We need the feed shaft for a rotary table: handwheel at one end, worm at the other. One turn moves the table 5°, and the cut must not drive it back.

Stations, in mm, run outward from the table's axis, 43 mm to one side.
- Wheel: 72 teeth, module 1, 74 mm outside, right-hand 4.1° helix, 14° pressure angle.
- Body: 18 mm clear diameter from −15 to 17, then 21 mm.
- Bearing sleeve: 12 H7 bore, 24 to 97, oil hole at 79; the shaft enters from the table's side. A 2 mm thrust spacer lies at each end, then two 6 mm nuts, M12 x 1, outside.
- Handwheel: 9 mm bore, 112 to 135; 3 x 3 x 8 mm key; M5 end screw and washer.

Loads: 694 N endwise both ways, from 25 N m at the table, 211 N sideways at the worm, 1.7 N m by hand. Greased, oiled daily. Yearly need: 1,500.

The centre distance leaves a worm pitch circle of 2 x 43 − 72 = 14 mm. With a single start, the lead angle is atan(1/14) = 4.1°, below the 5.7° friction angle at a coefficient of 0.1; self-locking in grease is still to be tested. The worm is 24 mm long, which covers the whole contact: 2 x √(37² − 35²) = 24 mm.

Its flanks slide under 694 N, so the shaft is 41CrAlMo7, turned, nitrided and polished, with ground journals.

An 18 mm shoulder takes thrust one way, the nuts the other. Beyond it nothing exceeds 12 mm, so the shaft slides through the sleeve. A relief to 11 mm from 44 to 81 holds oil between two journals. Bending is worst in the shoulder's grinding relief, (211 x 22.5 + 694 x 7)/130 = 74 MPa.

The handwheel seat ends at 134, 1 mm inside the wheel, so the washer clamps the wheel and not the shaft.

The model, in CadQuery:

```python
"""Worm shaft."""

from math import pi, radians, tan
import cadquery as cq

EDGE = 0.5
PITCH = {3: 0.5, 4: 0.7, 5: 0.8, 6: 1, 12: 1, 30: 1.5}  # by thread size; this shaft has M5 and M12
RUN_OUT = 2  # pitches of core hole under a blind thread
MODULE = 1
TEETH = 72
PRESSURE_ANGLE = 14
WORM_PITCH_D = 14
WORM_HALF = 12
LEAD = pi * MODULE
WORM_D, WORM_ROOT_D = WORM_PITCH_D + 2 * MODULE, WORM_PITCH_D - 2.5 * MODULE
WORM_ROOT_GAP = LEAD / 2 - 2.5 * MODULE * tan(radians(PRESSURE_ANGLE))
TABLE_ANGLE = -38
PLAY = 0.03
WORM_PHASE = LEAD * (0.25 - TABLE_ANGLE * TEETH / 360 % 1)  # the thread meets the wheel's teeth as the table stands
NECK_D = 11
THRUST_D = 18
THRUST_AT = 18
JOURNAL_D = 12
SPACER_H = 2
SLEEVE_AT = 24
OIL_ROOM = (11, 44, 81)
SHAFT_RELIEF = (10.6, 98, 99.5)
SEAT_D, SEAT_AT, SHAFT_END, END_THREAD = 9, 112, 134, 8
KEY_W = 3
KEY_L = 8
KEY_AT = 118
KEY_DEPTH = 1.8


def barrel(d, z0, z1):
    """A round step of the piece."""
    return cq.Workplane("XY", origin=(0, 0, z0)).circle(d / 2).extrude(z1 - z0)


def tapped(m, depth, top):
    """A blind tapped hole with its core hole."""
    core = barrel(m - PITCH[m], top - depth - RUN_OUT * PITCH[m], top)
    return barrel(m, top - depth, top).union(core)


def rims(part, *places):
    """The round edges at these (diameter, height) places."""
    return part.edges("%CIRCLE").filter(
        lambda e: any(abs(2 * e.radius() - d) + abs(e.Center().z - z) < 0.001 for d, z in places)
    )


depth = (WORM_D - WORM_ROOT_D) / 2 + 0.2
mouth = WORM_ROOT_GAP + 2 * depth * tan(radians(PRESSURE_ANGLE))

shaft = barrel(WORM_D, -WORM_HALF, WORM_HALF)
shaft = rims(shaft, (WORM_D, -WORM_HALF)).chamfer(2 * EDGE)

turn = cq.Wire.makeHelix(LEAD, LEAD, WORM_PITCH_D / 2)
thread = (
    cq.Workplane("XZ")
    .polyline([
        (WORM_ROOT_D / 2, -WORM_ROOT_GAP / 2),
        (WORM_ROOT_D / 2 + depth, -mouth / 2),
        (WORM_ROOT_D / 2 + depth, mouth / 2),
        (WORM_ROOT_D / 2, WORM_ROOT_GAP / 2),
    ])
    .close()
    .sweep(turn, isFrenet=True)
)
for k in range(-5, 5):
    shaft = shaft.cut(thread.translate((0, 0, WORM_PHASE + k * LEAD)))

shaft = shaft.union(barrel(NECK_D, WORM_HALF, THRUST_AT))
shaft = shaft.union(barrel(THRUST_D, THRUST_AT, SLEEVE_AT - SPACER_H))
shaft = rims(shaft, (NECK_D, THRUST_AT)).fillet(EDGE)

shaft = shaft.union(barrel(JOURNAL_D - PLAY, SLEEVE_AT - SPACER_H, OIL_ROOM[1]))
relief = cq.Solid.makeTorus(
    (JOURNAL_D - PLAY) / 2, EDGE, cq.Vector(0, 0, SLEEVE_AT - SPACER_H + EDGE), cq.Vector(0, 0, 1)
)
shaft = shaft.cut(cq.Workplane(obj=relief))  # grinding relief
shaft = (
    shaft.union(barrel(*OIL_ROOM))
    .union(barrel(JOURNAL_D - PLAY, OIL_ROOM[2], SHAFT_RELIEF[1]))
    .union(barrel(*SHAFT_RELIEF))
    .union(barrel(JOURNAL_D, SHAFT_RELIEF[2], SEAT_AT))  # M12 x 1
    .union(barrel(SEAT_D - PLAY, SEAT_AT, SHAFT_END))
)
shaft = rims(shaft, (SEAT_D - PLAY, SHAFT_END), (JOURNAL_D, SEAT_AT)).chamfer(0.3)

keyway = (
    cq.Workplane("YZ", origin=(SEAT_D / 2 - KEY_DEPTH, 0, KEY_AT))
    .slot2D(KEY_L, KEY_W, 90)
    .extrude(KEY_W)
)
shaft = shaft.cut(keyway).cut(tapped(5, END_THREAD, SHAFT_END))

result = shaft
```
